- Holds the foot of a removable front cover, so that it can't swing out, yet lifts straight up by hand.
- Datum: front face of a steel cross bar, at its lower edge, in the middle. The bar is 25 mm high and 508 mm long, and this part is fixed to it.
- The cover is 1.5 mm sheet. Its rear face lies 2.5 mm in front of the datum and its lower edge is level with it. The lowest 30 mm are flat.
- The cover hangs from its top edge, so its weight doesn't come here. The only load is a knock or a pull by hand.
- Deck arms move up and down 209 mm each side of the middle.
- Dry indoor use. 600 a year, no press dies.

A hemmed strip of sheet does this in one piece: the fold makes the slot and the rear leg is the weld face. It is cut by laser from 2 mm DC01, folded on the press brake and welded to the bar. The hem's inside radius is only 1.25 mm, less than the sheet's thickness, so it needs soft steel.

The slot is 2.5 mm wide and gives the 1.5 mm cover 0.5 mm of play on each face. The rear leg fills the 2 mm left between slot and bar.

The strip is 19 mm high. It starts 5 mm below the bar and grips 14 mm of the cover. The slot's floor lies 3 mm under the cover's edge, so the cover hangs freely and never stands on the fold. A length of 102 mm at the middle stays far from the arms.

The model, in FreeCAD:

```python
"""Cover clip. A hemmed strip, in whose slot the front cover stands. Origin: under the middle of the fold."""

import FreeCAD as App
import Part
from FreeCAD import Vector

COVER_T = 1.5
PLAY = 0.5  # on each face of the cover
CLIP_L = 102
CLIP_H = 19
CLIP_T = 2
CLIP_GAP = COVER_T + 2 * PLAY

r_in = CLIP_GAP / 2
r_out = r_in + CLIP_T

x0 = -CLIP_L / 2


def u_profile(r):
    """Solid U of half width r, round at the bottom and flat at CLIP_H."""
    a = Vector(x0, -r, CLIP_H)
    b = Vector(x0, -r, r_out)
    c = Vector(x0, r, r_out)
    d = Vector(x0, r, CLIP_H)
    wire = Part.Wire([
        Part.LineSegment(a, b).toShape(),
        Part.Arc(b, Vector(x0, 0, r_out - r), c).toShape(),
        Part.LineSegment(c, d).toShape(),
        Part.LineSegment(d, a).toShape(),
    ])
    return Part.Face(wire).extrude(Vector(CLIP_L, 0, 0))


result = u_profile(r_out).cut(u_profile(r_in))
Part.show(result)
```
